An M8 inductive sensor must see when the release rod of a spindle is parked. The sensor looks along the rod, 16.5 mm off its axis, and its face is 8 mm across; the target belongs 1 mm in front of it when parked and moves 10 mm away on release. The rod ends in a 7 mm stub, threaded M12 × 1 over its first 5 mm, with a 13 mm shoulder behind it, and all this happens inside a round room of 43 mm diameter, where the parked shoulder is 13.5 mm from the end wall that it moves toward on release.

The sensor face reaches from 12.5 to 20.5 mm off the axis. A 41 mm disc covers it at any angle, so the flag need not be timed on its thread, and 1 mm stays free to the wall of the room.

Steel gives an inductive sensor its full range; aluminium would cut it to less than half. Free-cutting steel turns quickly, and zinc keeps rust off.

The disc is only 3 mm thick, too short for a sound thread. A 20 mm hub brings the length to 7 mm, that of the stub, so all 5 mm of thread engage and the hub seats on the shoulder. On release the hub still stops 3.5 mm short of the end wall. Two 3 mm holes through the disc take a pin spanner; they reach only 1 mm under the sensor's edge.

The part in CadQuery (millimetres):

```python
"""Sensor flag."""

import cadquery as cq

FLAG_THREAD = (12, 1)
FLAG_L = 7
FLAG_D = 41
FLAG_OUT = [(FLAG_D, 0), (FLAG_D, 3), (20, 3), (20, FLAG_L)]

bore = FLAG_THREAD[0]
section = [(d / 2, y) for d, y in FLAG_OUT + [(bore, FLAG_L), (bore, 0)]]

# pin spanner
holes = cq.Workplane("XZ").pushPoints([(12, 0), (-12, 0)]).circle(3 / 2).extrude(-3)

result = (
    cq.Workplane("XY")
    .polyline(section)
    .close()
    .revolve(360, (0, 0, 0), (0, 1, 0))
    .cut(holes)
)
```
